- Closes the open end of a slide on a mill's cross axis, where recessed screws and a groove would fill with dust.
- Datum: the front face of the plate that the slide carries, midway between its first pair of threads. u runs along the travel.
- That plate has M3 threads at u = 0 and 30 mm, 41 mm to each side, and ends at u = 37. A raised module stands on it up to u = −15.
- The plate is 94 mm wide there, and the slide behind it 92 mm. The slide's face lies 9 mm behind the datum and ends at u = 66.
- At the end of travel a fixed cap, level with the slide's face, begins at u = 76. Its screw heads, 2.2 mm high, are centred at u = 88.
- No load but wiping. It is in plain view through the window.
- One a machine, 150 a year.

This is a lid that must bridge a 9 mm step without hitting the cap. A flat lies on the plate, takes the four screws and runs on over the slide. Two cheeks and an end lip are bent down from it to the slide. The lip's outer face is at u = 67.5, which leaves 8.5 mm to the cap at the end of travel.

A plain ramp, falling 7 mm over 37 mm, would need only one bend, but it wouldn't keep the dust out. Both its long edges would stand open over the slide, by 9 mm at the plate's end and 3.9 mm at the slide's end, and on this upright face dust would fall in at the upper one. The slide's end would be open too, by the same 3.9 mm over its whole width. The cheeks close the long edges from u = 37.5 on, down to 0.5 mm from the slide's face. The lip reaches 1 mm down past that face, 0.5 mm beyond the slide's end. That keeps it 1 mm clear of the fixed steel strip that runs in the groove, 2 mm behind the slide's face; that last slit has to stay open. The slits of 0.5 mm take up the tolerance of the bends and screw holes. Plate and slide travel together, so nothing rubs.

The flat begins at u = −13, which keeps 2 mm from the raised module. The width is the plate's own 94 mm, so the two edges line up.

It is 1 mm stainless 304, laser cut, with three bends of 90°. The two corners between cheeks and lip are TIG-welded and ground, so that no hole is left there. Then it is polished, since it is seen and gets wiped. At that thickness the flat is stiff enough on its screws. The cheeks stand just outside the slide's edges, so the slide wouldn't stop them, but a hard wipe of 50 N on the lip would bend even a plain flat without cheeks by only some 0.5 mm from the screws on, and the strip is 1 mm away. A relief 1 mm wide frees each cheek's bend from the flat, and half of it lies over the plate. The holes are 3.4 mm for M3.

The model, in CadQuery:

```python
"""Slider cover."""

import cadquery as cq

THIN = 1
X_MODULE_W = 94
LID_U, LID_SCREW_U, LID_SCREW_V = -13, (0, 30), 41
PLATE_END, SLIDE_END, STEP = 37, 66, 9  # the step is from the plate's face down to the slide's
SLIT, LIP_LAP = 0.5, 1  # the lip laps over the slide's end
CLEAR = {3: 3.4, 4: 4.5, 5: 5.5, 6: 6.6, 8: 9}


def both(value):
    return (-value, value)


def slab(u, half, z, radius=0):
    """A block between limits; radius rounds its top edges, except the one at the start of u."""
    body = cq.Workplane("XY", origin=(u[0], 0, z[0])).box(
        u[1] - u[0], 2 * half, z[1] - z[0], centered=(False, True, False)
    )
    if radius:
        body = body.faces(">Z").edges("not <X").fillet(radius)
    return body


LID_HOLES = [(u, v) for u in LID_SCREW_U for v in both(LID_SCREW_V)]


def make_slider_cover():
    """A lid with two cheeks and an end lip bent down to the slide; the corners between them are welded and ground."""
    half, cheek, lip, foot = X_MODULE_W / 2, PLATE_END + SLIT, SLIDE_END + SLIT, -STEP - LIP_LAP
    return (
        slab((LID_U, cheek - THIN), half, (0, THIN))
        .union(slab((cheek - THIN, cheek), half - 3 * THIN, (0, THIN)))  # between the reliefs of the cheeks' bends
        .union(slab((cheek, lip + THIN), half, (foot, THIN), 2 * THIN))
        .cut(slab((cheek, lip), half - THIN, (foot, 0), THIN))
        .cut(slab((cheek, lip), half, (foot, SLIT - STEP)))  # the cheeks stop short of the slide's face
        .copyWorkplane(cq.Workplane("XY", origin=(0, 0, THIN)))
        .pushPoints(LID_HOLES)
        .hole(CLEAR[3], THIN)
    )


result = make_slider_cover()
```
